Two of these carry the swinging tether tail of a pipe crawler, one from each side, and each leads one 2.2 mm core from the tail into the body. Distances run outwards from the tail's middle.

The tail's knuckle has a 12 mm bore and ends at 10 mm. The fixed lug round it starts at 10.2 mm. Its bore is 12 mm up to 15.5 mm, then 14 mm to its outer face at 27 mm. That face reaches 12 mm above and behind the axis and has three M2 threads on a 19 mm circle, one of them straight behind the axis. At 19 mm, a 6.2 mm hole leads forward out of the 14 mm bore to the body; the core must turn into it. The middle 5 mm on each side stays free for the cores.

Load: 1 kN across the part at 7.5 mm, half the tether's greatest pull. The tail swings 90 degrees. Outside is sewage at 1 bar, and neither knuckle nor body may leak. The fitter has to reach the core to thread it. 200 a year.

The core has to pass through the hinge, so the pivot is a tube, turned from 303 stainless with a 7 mm bore. A 6 mm side hole at 19 mm faces the lug's hole. The outer end stays open while the fitter threads the core, and an M8 x 1 screw plug with an NBR sealing ring then shuts it; the thread alone would leak.

Three O-rings keep water out: at 7.5 mm in the knuckle, at 13 mm in the lug's small bore, and at 24.5 mm beyond the side hole. The outside is stepped, 11.95 then 13.95 mm, to suit the lug. The two inner rings therefore pass the core's hole without touching its edge, and the outer ring stops short of it.

A 24 mm flange, 2.5 mm thick, takes three M2 screws. They only keep the pivot in place.

The weakest section is the groove at 13 mm, with 9.65 mm outside and 7 mm inside. Even if the lug gave no support before the groove's far edge, it would see 1,000 x 6.5 / 64 = 102 N/mm².

The model, in build123d:

```python
"""Tail pivot."""

from math import cos, radians, sin
from build123d import *

RUN = 0.05
END_FLOAT = 0.2
GROOVE = (2, 1.15)
CLEAR = {1.6: 1.8, 2: 2.4, 2.5: 2.9, 3: 3.4, 4: 4.5, 5: 5.5}
SEAT_W = 54
SEAT_R = 12
TAIL_WAY_X = 19
TAIL_PIVOT_D, TAIL_PIVOT_NECK, TAIL_STEP_X = 12, 14, 15.5
PLUG_RINGS = (7.5, 13)
NECK_RING_X = 24.5
PLUG_PCD = 19
PIVOT_PLUG, PIVOT_FLANGE_T, TAP_LEAD = (8, 6), 2.5, 1.6
X = Vector(1, 0, 0)
Z = Vector(0, 0, 1)
CUT = Mode.SUBTRACT


def polar(r, angle):
    return r * cos(radians(angle)), r * sin(radians(angle))


def circle_of(d, count, first=0):
    return [polar(d / 2, first + 360 * k / count) for k in range(count)]


def frame(origin, z_dir, x_dir=None):
    return Plane(origin=origin, z_dir=z_dir, x_dir=x_dir).location


def revolved(profile, mode=Mode.ADD, arc=360):
    """Turns a profile of (diameter, z) points about Z."""
    with BuildSketch(Plane.XZ, mode=Mode.PRIVATE) as section:
        Polygon(*[(d / 2, z) for d, z in profile], align=None)
    return revolve(section.sketch, Axis.Z, arc, mode=mode)


def sunk(places, way, profile):
    """Holes with a profile of (diameter, depth) points; way points out of the face."""
    points = [(0, 0, -profile[0][1]), *((d / 2, 0, -depth) for d, depth in profile)]
    if profile[-1][0]:
        points.append((0, 0, -profile[-1][1]))
    tool = Solid.revolve(Face(Wire.make_polygon(points)), 360, Axis.Z)
    with Locations(*[frame(p, way) for p in places]):
        add(tool, mode=CUT)


def bored(places, way, d, depth, lead_in=0.0):
    sunk(places, way, [(d + 2 * lead_in, 0), (d, lead_in), (d, depth)] if lead_in else [(d, 0), (d, depth)])


def ring_groove(d, z, width, depth):
    revolved([(d + 1, z - width / 2), (d - 2 * depth, z - width / 2), (d - 2 * depth, z + width / 2), (d + 1, z + width / 2)], CUT)


pin, neck, step, face = TAIL_PIVOT_D - RUN, TAIL_PIVOT_NECK - RUN, TAIL_STEP_X + END_FLOAT, SEAT_W / 2
top, (plug, thread) = face + PIVOT_FLANGE_T, PIVOT_PLUG
with BuildPart() as p:
    revolved([(plug - 1, 5), (pin - 0.6, 5), (pin, 5.5), (pin, step), (neck - 0.4, step), (neck, step + 0.2), (neck, face), (2 * SEAT_R, face), (2 * SEAT_R, top - 0.5), (2 * SEAT_R - 1, top),
              (plug, top), (plug, top - thread - TAP_LEAD), (plug - 1, top - thread - TAP_LEAD)])
    for z in PLUG_RINGS:
        ring_groove(pin, z, *GROOVE)
    ring_groove(neck, NECK_RING_X, *GROOVE)
    bored([(-neck / 2, 0, TAIL_WAY_X)], -X, 6, neck / 2)
    bored([(x, y, top) for x, y in circle_of(PLUG_PCD, 3)], Z, CLEAR[2], PIVOT_FLANGE_T)

result = p.part
```
